This vented tank carries 30 L of pesticide or liquid fertiliser in the middle of a spraying drone, can be filled from either side, and must drain almost dry. From the frame's middle at the level of the rail tops, two rails 25.4 mm wide run fore and aft with 258 mm between them and take M5 screws at x -22 and 132, 33 mm down, each into a rubber well nut that needs a 9.6 mm hole in the tank; the battery stands at x -111, on the rail tops lie its cage's frame, which reaches forward to x -102, and a deck plate, which begins at x 232, both 2.3 mm thick, a canopy begins at x 249 in the middle and x 204 at y ±165, leg bolts reach in to y ±113 at x 176 and 196, 21 mm down, and a brace lies 380 mm down; suction hoses leave toward the nose at y ±24, 296 mm down, fed by dip hoses from strainers on the tank's floor, and a level switch stands in the floor at x 119, y 46; all three ports take M20 bulkhead fittings. A hard landing loads the rails with 880 N of liquid, sun and hose-downs are daily, and 300 are needed a year.

At 300 a year a rotomould is the cheap way to a large hollow shape, and HDPE stands the chemicals. The wall is 3 mm.

A wide shoulder rests on the rail tops and carries the liquid; four screws into the sides only keep it there. The belly, 252 mm wide, drops between the rails, and its front corners are cut back to clear the leg bolts.

Each roof slope has a filler, tilted 37.5° toward the person pouring, with a standard DIN 96 thread moulded on. The 86 mm opening also lets the fittings in. The floor falls 14 mm to a sump with a DIN 40 drain neck, and the front wall is set back 10 mm around the outlets. Necks are opened and ports drilled in one jig. Volume is estimated at 31.7 L, to be checked by filling.

The model, in CadQuery:

```python
"""Tank. The origin is on the ground under the frame's middle, x runs toward the nose and z up; the rail tops lie at z 585.6."""

import math
import cadquery as cq


class Neck:
    def __init__(self, d, pitch, depth, turns, height, bore):
        self.d, self.pitch, self.depth = d, pitch, depth
        self.turns, self.height, self.bore = turns, height, bore


BOTH = (1, -1)
ARM_Z = 565
BEAM_H = 41.275
BEAM_Z0, BEAM_Z1 = ARM_Z - BEAM_H / 2, ARM_Z + BEAM_H / 2
RAIL_W = 25.4
RAIL_Y = 141.7
RAIL_OUT = RAIL_Y + RAIL_W / 2
TANK_X, TANK_WALL, TANK_TOP, TANK_BOTTOM = 72, 3, 729, 266
SHOULDER_PLAN = [(176, 63), (164, 87), (164, 134), (125, 173)]  # a quarter, from the tank's middle; a ledge stands out of each end
SHOULDER_CORNER_R, SHOULDER_R, SEAT_R, WAIST_R = 30, 14, 6, 3
TUCK_Z, TUCK_ANGLE, TUCK_R = 626, 25, 120  # all round, the shoulder curves in toward the rails
SLOPE_TOP_Y, SLOPE_ANGLE, ROOF_R = 99, 37.5, 22
LEDGE_X, LEDGE_Y, LEDGE_DEPTH, LEDGE_R = 139, 68, 14, 15  # the ledge lies a step below the roof
DUCT_R, DUCT_H, DUCT_BLEND_R = 20, 8, 6  # a duct on the roof leads its air to the necks
BELLY_X0, BELLY_X1, BELLY_Y, BELLY_CORNER, BELLY_CORNER_R, BELLY_R = -65, 185, 126, 26, 24, 19  # the front corners clear the leg bolts
CHANNEL_Y, CHANNEL_DEPTH, CHANNEL_FLARE = 46, 10, 24
SUMP_Z, SUMP_X, SUMP_Y, SUMP_R = 252, 60, 68, 60  # the floor falls from the sides and the rear to a flat behind the outlets
FILLER_NECK, DRAIN_NECK = Neck(96, 6, 2.5, 1.5, 37, 86), Neck(40, 4, 1.8, 2, 26, 32)  # canister threads DIN 96 and DIN 40
FILLER_U, CONE_H, CONE_ANGLE, NECK_ROOT_R, NECK_LIP_R = 31, 15, 15, 5, 0.8  # a filler stands this far down its slope, on a cone
THREAD_FLANK = 25
THREAD_CREST = 0.2
DRAIN_X, DRAIN_Y = 119, -36
PORT_HOLE = 20.5
OUTLET_Y, OUTLET_Z, LEVEL_Y = 24, 290, 46
TANK_SCREWS_X, TANK_SCREW_Z = (-22, 132), 553
WELL_D = 9.6


def tan(degrees):
    return math.tan(math.radians(degrees))


def both_sides(half):
    """A whole outline from its half at positive y."""
    return [*half, *((x, -y) for x, y in reversed(half))]


def outline(points, z, radius, inset=0):
    """A level wire with rounded corners."""
    face = cq.Face.makeFromWires(cq.Wire.makePolygon([cq.Vector(x, y, z) for x, y in points], close=True))
    wire = face.fillet2D(radius, face.Vertices()).outerWire()
    return wire.offset2D(-inset)[0] if inset else wire


def level(z):
    return lambda e: all(abs(e.positionAt(t).z - z) < 0.001 for t in (0, 0.5, 1))


def upright(face):
    return abs(face.normalAt().z) < 0.001


def blended(body, tool, radius):
    """Joins a shape to the body and rounds the edges where their surfaces meet."""
    skins = [cq.Compound.makeCompound(shape.Faces()) for shape in (tool, body.val())]

    def shared(edge):
        middle = cq.Vertex.makeVertex(*edge.positionAt(0.5).toTuple())
        return all(skin.distance(middle) < 0.01 for skin in skins)

    return body.union(tool).edges().filter(shared).fillet(radius)


FILLERS = [cq.Location((TANK_X, k * SLOPE_TOP_Y, TANK_TOP), (1, 0, 0), -k * SLOPE_ANGLE) * cq.Location((0, k * FILLER_U, 0)) for k in BOTH]
DRAIN = cq.Location((DRAIN_X, DRAIN_Y, SUMP_Z), (1, 0, 0), 180)
NECKS = [*((FILLER_NECK, place) for place in FILLERS), (DRAIN_NECK, DRAIN)]


def tank_roof(inset):
    """Roof, slopes and the steps down to the ledges, longer and wider than the shoulder."""
    top, end, ridge = TANK_TOP - inset, SHOULDER_PLAN[0][0] + 20, SLOPE_TOP_Y - inset * tan(SLOPE_ANGLE / 2)
    grown = inset * tan(22.5)
    half = [(ridge, top), (end, top - (end - ridge) * tan(SLOPE_ANGLE)), (end, BEAM_Z0)]
    ledge = (
        cq.Sketch()
        .rect(2 * (end - LEDGE_X + grown), 2 * (LEDGE_Y + grown))
        .vertices()
        .fillet(LEDGE_R / 2 + grown)
    )
    steps = (
        cq.Workplane(origin=(0, 0, top - LEDGE_DEPTH))
        .pushPoints([(end, 0), (-end, 0)])
        .placeSketch(ledge)
        .extrude(LEDGE_DEPTH + 1, taper=-45)
    )
    part = (
        cq.Workplane("YZ")
        .polyline([*half, *((-y, z) for y, z in reversed(half))])
        .close()
        .extrude(end, both=True)
        .edges("|X and >Z")
        .fillet(ROOF_R - inset)
        .cut(steps)
    )

    def on_step(edge):
        middle = edge.positionAt(0.5)
        return abs(middle.y) < LEDGE_Y + LEDGE_DEPTH + TANK_WALL and abs(middle.x) < end - 1

    for z, radius in (top - LEDGE_DEPTH, LEDGE_R / 2 + inset), (top, LEDGE_R - inset):
        part = part.edges().filter(level(z)).filter(on_step).fillet(radius)
    return part


def tank_shoulder(inset):
    knee, seat = TUCK_Z + inset * tan(TUCK_ANGLE / 2), BEAM_Z1 + inset
    plan = outline(both_sides([*SHOULDER_PLAN, *((-x, y) for x, y in reversed(SHOULDER_PLAN))]), knee, SHOULDER_CORNER_R, inset)
    foot = plan.offset2D((seat - knee) * tan(TUCK_ANGLE), "intersection")[0].moved(cq.Location((0, 0, seat - knee)))
    rim_z = TUCK_Z + TUCK_R * tan(TUCK_ANGLE / 2) + 1
    return (
        cq.Workplane(obj=plan)
        .toPending()
        .extrude(TANK_TOP)
        .union(cq.Solid.makeLoft([plan, foot]))
        .edges()
        .filter(level(knee))
        .fillet(TUCK_R - inset)
        .edges()
        .filter(level(seat))
        .fillet(SEAT_R - inset)
        .intersect(tank_roof(inset))
        .faces()
        .filter(upright)
        .edges()
        .filter(lambda e: min(e.positionAt(0).z, e.positionAt(1).z) > rim_z)
        .fillet(SHOULDER_R - inset)
        .translate((TANK_X, 0, 0))
    )


def tank_belly(inset):
    fall = TANK_BOTTOM - SUMP_Z
    slopes = [((SUMP_X, 0), (0, 1, 0), (-fall, 0, BELLY_X0 - SUMP_X)),
              *(((0, k * SUMP_Y), (1, 0, 0), (0, k * fall, SUMP_Y - BELLY_Y)) for k in BOTH)]
    floor = cq.Workplane(origin=(BELLY_X0 - 20, -RAIL_OUT, SUMP_Z + inset)).box(
        BELLY_X1 - BELLY_X0 + 40, 2 * RAIL_OUT, BEAM_Z1 - SUMP_Z, centered=False
    )
    for point, along, normal in slopes:
        plane = cq.Plane((*point, SUMP_Z), along, normal)
        floor = floor.cut(cq.Workplane(plane).workplane(offset=-inset).rect(1000, 1000).extrude(100))

    def in_floor(edge):
        middle = edge.positionAt(0.5)
        return middle.z < TANK_BOTTOM and abs(middle.y) < BELLY_Y and BELLY_X0 < middle.x < BELLY_X1

    floor = floor.edges().filter(in_floor).fillet(SUMP_R - inset)
    plan = outline(both_sides([(BELLY_X1 - CHANNEL_DEPTH, CHANNEL_Y), (BELLY_X1, CHANNEL_Y + CHANNEL_FLARE),
                               (BELLY_X1, BELLY_Y - BELLY_CORNER), (BELLY_X1 - BELLY_CORNER, BELLY_Y), (BELLY_X0, BELLY_Y)]),
                   0, BELLY_CORNER_R, inset)
    return (
        cq.Workplane(obj=plan)
        .toPending()
        .extrude(TANK_TOP)
        .intersect(floor)
        .faces()
        .filter(upright)
        .edges()
        .filter(lambda e: max(e.positionAt(0).z, e.positionAt(1).z) < OUTLET_Z)
        .fillet(BELLY_R - inset)
    )


def thread_ridge(neck, root, crest, top):
    """Half turns of a right-hand thread from the radius root to the radius crest; it ends at the height top, on the x axis."""
    sunk, tip = root + math.copysign(0.5, root - crest), THREAD_CREST * neck.pitch / 2
    foot = tip + abs(sunk - crest) * tan(THREAD_FLANK)
    half_turn = (
        cq.Workplane("XZ")
        .polyline([(sunk, -foot), (crest, -tip), (crest, tip), (sunk, foot)])
        .close()
        .sweep(cq.Wire.makeHelix(neck.pitch, neck.pitch / 2, root), isFrenet=True)
        .val()
    )
    return [half_turn.moved(cq.Location((0, 0, top - k * neck.pitch / 2), (0, 0, 1), 180 * k)) for k in range(1, int(2 * neck.turns) + 1)]


def neck_stub(neck, inset):
    """As moulded, with its end shut; a filler stands on a cone that reaches down into the shoulder."""
    r, top, knee = neck.d / 2 - neck.depth - inset, neck.height - inset, CONE_H - inset * tan(CONE_ANGLE / 2)
    if neck is FILLER_NECK:
        foot = [(r, knee), (r + (knee + 1.5 * CONE_H) * tan(CONE_ANGLE), -1.5 * CONE_H), (0, -1.5 * CONE_H)]
    else:
        foot = [(r, -2 * TANK_WALL), (0, -2 * TANK_WALL)]
    return (
        cq.Workplane("XZ")
        .polyline([(0, top), (r, top), *foot])
        .close()
        .revolve(360, (0, 0, 0), (0, 1, 0))
        .faces(">Z")
        .edges()
        .fillet(NECK_LIP_R)
        .rotate((0, 0, 0), (0, 0, 1), 20)
    )


def duct(inset):
    """Its blends run out just under the roof's face."""
    foot, side = -inset - 0.2, 1.5 * DUCT_R
    r, blend, middle = DUCT_R - inset, DUCT_BLEND_R + inset, DUCT_H - DUCT_R
    rise = foot + blend - middle
    run = math.sqrt((r + blend) ** 2 - rise**2)
    x, z = run * r / (r + blend), middle + rise * r / (r + blend)
    return (
        cq.Workplane("XZ", origin=(TANK_X, 0, TANK_TOP))
        .moveTo(-side, foot - 1)
        .lineTo(side, foot - 1)
        .lineTo(side, foot)
        .lineTo(run, foot)
        .tangentArcPoint((x, z), relative=False)
        .tangentArcPoint((-x, z), relative=False)
        .tangentArcPoint((-run, foot), relative=False)
        .lineTo(-side, foot)
        .close()
        .extrude(SLOPE_TOP_Y, both=True)
    )


def tank_body(inset=0.0):
    """The outside, or inset by the wall, the room for the liquid."""
    part = blended(tank_belly(inset), tank_shoulder(inset).val(), WAIST_R + inset)
    for neck, place in NECKS:
        part = blended(part, neck_stub(neck, inset).val().moved(place), NECK_ROOT_R + inset)
    part = part.union(duct(inset))
    if not inset:
        ridges = [ridge.moved(place) for neck, place in NECKS
                  for ridge in thread_ridge(neck, neck.d / 2 - neck.depth, neck.d / 2, neck.height - neck.pitch)]
        part = part.union(cq.Workplane().newObject(ridges))
    return part


part = tank_body().cut(tank_body(TANK_WALL))

for neck, place in NECKS:
    bore = cq.Workplane(origin=(0, 0, 1)).circle(neck.bore / 2).extrude(neck.height)
    part = part.cut(cq.Workplane(obj=bore.val().moved(place)))

outlets = (
    cq.Workplane("YZ", origin=(BELLY_X1 - CHANNEL_DEPTH + 1, 0, OUTLET_Z))
    .pushPoints([(k * OUTLET_Y, 0) for k in BOTH])
    .circle(PORT_HOLE / 2)
    .extrude(-2 * TANK_WALL)
)
level_port = cq.Workplane(origin=(DRAIN_X, LEVEL_Y, SUMP_Z - 1)).circle(PORT_HOLE / 2).extrude(2 * TANK_WALL)
part = part.cut(outlets).cut(level_port)

for k in BOTH:
    wells = (
        cq.Workplane("XZ", origin=(0, k * (BELLY_Y + 1), TANK_SCREW_Z))
        .pushPoints([(x, 0) for x in TANK_SCREWS_X])
        .circle(WELL_D / 2)
        .extrude(k * 2 * TANK_WALL)
    )
    part = part.cut(wells)

result = part
```
